A seated robot's knee is set once by hand and then clamped. This part is its thigh side.

- Datum: knee axis, at the face that meets the shin's plate.
- Shin's plate: 92 mm across, 28 mm thick, bore 60 mm, turning on that face by 6° each way.
- A cap goes through that bore, and its 76 mm rim presses on the far side of the shin's plate. Its 59.9 mm spigot reaches 3 mm past the datum face and must be centred there.
- Six M5 screws on a 44 mm circle come through the cap and end 14 mm past the face. They clamp the joint with about 30 kN in all.
- Stop: a 5 mm spring pin, 16 mm long, 38 mm from the axis on the side away from the thigh, standing 5 mm out of the face.
- Thigh: a collar bears 56 mm from the axis, with two M6 screws 48 mm apart, 14 mm behind the face, reaching in 12 mm.
- Load: 10 N m from shin and foot.
- The back is on show. Twenty a year.

The face must be flat enough to clamp on, and every hole must lie true to the knee axis. That suits milling from a block of 6061-T6, which is then polished for its visible side.

The disc is 92 mm across, like the plate it meets. A 60 mm recess, 4 mm deep, centres the cap's spigot and leaves 1 mm under it, so the spigot never bottoms and the screws clamp only the plates. Friction on the face holds about 30,000 N × 0.15 × 0.034 m = 153 N m, against 10.

At 28 mm thick, the plate has the collar's two M6 threads in the middle of its edge. The M5 screws find 10 mm of thread, twice their diameter. From the back, 8.5 mm bores shorten the threads to 14 mm, so the tap needn't go right through. A shallow 60 mm dish surrounds them on the back.

The pin's hole goes right through, so a worn pin can be driven out.

CAD program (build123d, mm):

```python
"""Inner knee plate. The knee axis is z: the back lies at z = 0, the face that meets the shin's plate at z = 28. x points to the thigh."""

import math
from build123d import *

UP = (0, 0, 1)
DOWN = (0, 0, -1)
BACK = (1, 0, 0)
FRONT = (-1, 0, 0)
RIGHT = (0, 1, 0)
PITCH = {2: 0.4, 3: 0.5, 4: 0.7, 5: 0.8, 6: 1, 8: 1.25, 10: 1.5}  # ISO 261 coarse
COUNTERBORE = {4: 8.5, 5: 9.5, 6: 11, 8: 15}
LEG_BOLTS = (48, 28)
STOP_PIN = 5
KNEE_D, KNEE_BORE, KNEE_T, KNEE_NECK, KNEE_STOP_R, KNEE_CLAMP, KNEE_RECESS = 92, 60, 28, 56, 38, 44, 4
KNEE_DISH, KNEE_THREAD = (KNEE_BORE, 2), 14  # round recess in the back, with the ring of screw holes; length of their threads
LINK_W, LINK_FILLET = 66, 12


def at(origin=(0, 0, 0), along=UP, across=None):
    """A place with its z along one direction and its x along the other."""
    across = across or (BACK if abs(Vector(along).X) < 1e-6 else Vector(RIGHT).cross(Vector(along)))
    return Plane(origin, across, along).location


def ring(diameter, count, z=0, start=0):
    turns = [math.radians(start + 360 * k / count) for k in range(count)]
    return [(diameter / 2 * math.cos(a), diameter / 2 * math.sin(a), z) for a in turns]


def boss(diameter, spots, along, length, mode=Mode.ADD):
    with Locations(*[at(spot, along) for spot in spots]):
        Cylinder(diameter / 2, length, align=(Align.CENTER, Align.CENTER, Align.MIN), mode=mode)


def drill(diameter, spots, along, depth):
    boss(diameter, spots, along, depth, Mode.SUBTRACT)


def tap(thread, spots, along, depth):
    """Blind threads; the core hole goes three pitches deeper."""
    drill(thread, spots, along, depth)
    drill(round(thread - PITCH[thread] + 0.01, 1), spots, along, depth + 3 * PITCH[thread])


def link_plate(diameter, neck, thickness):
    """A joint's disc with its neck along x, tapped for the limb's collar."""
    with BuildSketch() as outline:
        Circle(diameter / 2)
        Rectangle(neck, LINK_W, align=(Align.MIN, Align.CENTER))
        fillet(outline.vertices().filter_by_position(Axis.X, 1, neck - 1), LINK_FILLET)
    extrude(outline.sketch, thickness)
    levels = [thickness / 2] if thickness <= LEG_BOLTS[1] else [(thickness + k * LEG_BOLTS[1]) / 2 for k in (-1, 1)]
    tap(6, [(neck, k * LEG_BOLTS[0] / 2, z) for k in (-1, 1) for z in levels], FRONT, 14)


with BuildPart() as plate:
    link_plate(KNEE_D, KNEE_NECK, KNEE_T)
    drill(KNEE_BORE, [(0, 0, KNEE_T)], DOWN, KNEE_RECESS)
    drill(KNEE_DISH[0], [(0, 0, 0)], UP, KNEE_DISH[1])
    drill(5, ring(KNEE_CLAMP, 6), UP, KNEE_T)
    drill(COUNTERBORE[4], ring(KNEE_CLAMP, 6), UP, KNEE_T - KNEE_RECESS - KNEE_THREAD)
    drill(STOP_PIN, [(-KNEE_STOP_R, 0, 0)], UP, KNEE_T)

result = plate.part
```
